An air cylinder's two pistons each have an elastic stop around the rod at both ends of travel. We need 8,000 of these a year.
- Seat: 13.2 mm in diameter and 2 mm deep, with a groove 14.2 mm in diameter and 1.1 mm wide at its floor. The floor is the datum. It must go in by hand and stay in.
- An 8 mm rod slides through the middle.
- The piston's flat face, 14.8 mm across, arrives at 8.5 mm from the floor.
- A pair stops 2.3 kg at 500 mm/s while 302 N keeps pushing, and may give 1.9 mm at most.
- Air enters around the stop, in a bore of 16 mm that is widened to 17 mm around most of it, and must get under a piston that rests on it.
- -20 to +80 °C, greased.

A pair has to absorb 0.29 J plus the work of the air, in less than 1.9 mm. I use a solid ring of TPU, 95 Shore A, 13 mm outside and 8.8 mm inside. It stands 6.5 mm out of its seat. I expect 1.5 mm of squeeze, 18% of its 8.5 mm height, still to be tested at both temperature limits.

With the ring centred, the inside clears the rod by at least 0.3 mm all round; with its 0.1 mm of play in the seat all to one side, 0.2 mm is left. At the base a 0.9 mm high bead, 14 mm across, has a ramp toward the seat and a square back, so it pushes in easily and resists coming out.

Four channels across the face, 1.5 mm wide and 0.5 mm deep, let air under the resting piston; a closed face would seal off part of its area. The ring is injection moulded with the parting at the top of the bead, and it tapers by 0.2 mm on diameter to leave the mould.

The part in CadQuery (millimetres):

```python
"""Cushion. An elastic end stop, with a bead that snaps into its seat."""

import cadquery as cq

CUSHION_SEAT_D, CUSHION_SEAT_DEPTH = 13.2, 2
BEAD_GROOVE_DEPTH, BEAD_GROOVE_W = 0.5, 1.1
BEAD_PLAY, BEAD_LAND = 0.2, 0.3
BEAD_H = BEAD_GROOVE_W - BEAD_PLAY
MOULD_TAPER = 0.2  # on the diameter, for draft
CUSHION_PROUD, CUSHION_ID = 6.5, 8.8  # the air passes round it; at full load, speed and pressure the pair gives 1.5 mm, 18%
CUSHION_H = CUSHION_SEAT_DEPTH + CUSHION_PROUD
AIRWAYS, AIRWAY_W, AIRWAY_DEPTH = 4, 1.5, 0.5  # let the air under a piston that rests on the cushion


def half_section(*corners):
    """A face to revolve about z, from (diameter, z) corners."""
    return cq.Workplane("XZ").polyline([(d / 2, z) for d, z in corners]).close()


def bead(seat_d):
    """Corners of a bead on z = 0: its ramp, its land and its square back."""
    body_d = seat_d - BEAD_PLAY
    bead_d = body_d + 2 * BEAD_GROOVE_DEPTH
    return (body_d, 0), (bead_d, BEAD_H - BEAD_LAND), (bead_d, BEAD_H), (body_d, BEAD_H)


body_d = CUSHION_SEAT_D - BEAD_PLAY
cushion = (
    half_section((CUSHION_ID, 0), *bead(CUSHION_SEAT_D), (body_d - MOULD_TAPER, CUSHION_H), (CUSHION_ID - MOULD_TAPER, CUSHION_H))
    .revolve(360, (0, 0, 0), (0, 1, 0))
    .faces(">Z")
    .workplane(origin=(0, 0, CUSHION_H))
    .polarArray((body_d + CUSHION_ID) / 4, 180 / AIRWAYS, 360, AIRWAYS)
    .rect(body_d - CUSHION_ID, AIRWAY_W)
    .cutBlind(-AIRWAY_DEPTH)
)

result = cushion
```
